In the vane motor that turns a scrap grab, this ring surrounds the rotor and guides its vanes; the motor must give at least 1.5 kNm and 20 rpm from 170 bar and 19 l/min, with a tenth lost. About the shaft's axis, the rotor is 161.7 mm in diameter and 79.94 mm wide, with eight 10 mm vanes, 25.5 mm tall, in slots down to radius 55 mm, and the end housings have ports centred at 45°, 135°, 225° and 315°, which also feed the room under the sliding vanes. Eight M12 screws (from 22.5°, every 45°) and two 10 mm dowels (0° and 180°) pass at radius 106 mm, and the whole must pass through a 236.4 mm bore; 80 are needed a year, by a shop without a form grinder.

Four ports a quarter turn apart suit a track with two lobes, which also balances the pressure on the shaft. The track runs between radii 81 and 90 mm in a ring 80 mm wide. The room under the vanes fills and empties through the same ports, so the vanes take nothing off the swept volume: 2π × 80 × (90² − 81²)/1000 = 774 cm³ a turn, which gives 1.9 kNm and 22 rpm after losses. A larger radius of 91 mm would sweep 865 cm³, for 2.1 kNm but only 19.8 rpm, and miss the 20 rpm by 0.2 rpm.

Ramps and sealing arcs each span 45°, one vane pitch, so a vane always stands on every sealing arc. Each ramp is an arc running into a straight.

The ring is 42CrMo4, turned outside to 236 mm. Without a form grinder, the track is milled to size before hardening, and any distortion stays in it. At a screw hole 14.5 mm of wall remains. The 17 MPa fills only two opposite quarters of the track, so it bends the ring as well as stretching it. On the ring alone, at a hole in the middle of a filled quarter, each millimetre of width bears 0.293 × 17 × 90 = 450 N of pull and 0.207 × 17 × 90 × 104 = 32,900 Nmm of bending. With a section modulus of 96 mm³ at the hole, that makes 450/14.5 + 32,900/96 = about 370 MPa. The steel, quenched and tempered, yields at 650 MPa, and the clamped housings take part of the load.

The model, in FreeCAD:

```python
"""Cam ring."""

from math import cos, radians, sin

import FreeCAD as App
import Part
from FreeCAD import Vector


def polar(radius, angle, centre=Vector(0, 0, 0)):
    return centre + Vector(radius * cos(radians(angle)), radius * sin(radians(angle)), 0)


MOTOR_D = 236
MOTOR_W = 80
CAM_MAJOR, CAM_MINOR, VANES = 90, 81, 8
VANE_ANGLES = [360 / VANES * (k + 0.5) for k in range(VANES)]
TIE_SCREWS = [polar(106, a) for a in VANE_ANGLES]
MOTOR_DOWELS = (Vector(106, 0, 0), Vector(-106, 0, 0))
CAM_HOLES = [*((p, 13.5) for p in TIE_SCREWS),
             *((p, 10) for p in MOTOR_DOWELS)]  # position, diameter


def arc(radius, start, end, centre=Vector(0, 0, 0)):
    return Part.Arc(polar(radius, start, centre),
                    polar(radius, (start + end) / 2, centre),
                    polar(radius, end, centre)).toShape()


def cam_track():
    """Two lobes. Each ramp is an arc and a straight, one vane's pitch long, between sealing arcs of the same pitch."""
    step = 360 / VANES
    blend = (CAM_MINOR - CAM_MAJOR * cos(radians(step))) / (1 - cos(radians(step)))
    edges = []
    for a in (0, 180):
        down, up = polar(CAM_MAJOR - blend, a + step / 2), polar(CAM_MAJOR - blend, a + 180 - step / 2)
        edges += [
            arc(CAM_MAJOR, a - step / 2, a + step / 2),
            arc(blend, a + step / 2, a + 1.5 * step, down),
            Part.LineSegment(polar(blend, a + 1.5 * step, down), polar(CAM_MINOR, a + 1.5 * step)).toShape(),
            arc(CAM_MINOR, a + 1.5 * step, a + 2.5 * step),
            Part.LineSegment(polar(CAM_MINOR, a + 2.5 * step), polar(blend, a + 2.5 * step, up)).toShape(),
            arc(blend, a + 2.5 * step, a + 3.5 * step, up),
        ]
    return Part.Face(Part.Wire(edges))


ring = Part.makeCylinder(MOTOR_D / 2, MOTOR_W)
ring = ring.cut(cam_track().extrude(Vector(0, 0, MOTOR_W)))
for at, d in CAM_HOLES:
    ring = ring.cut(Part.makeCylinder(d / 2, MOTOR_W + 4, at - Vector(0, 0, 2)))

result = ring
Part.show(result)
```
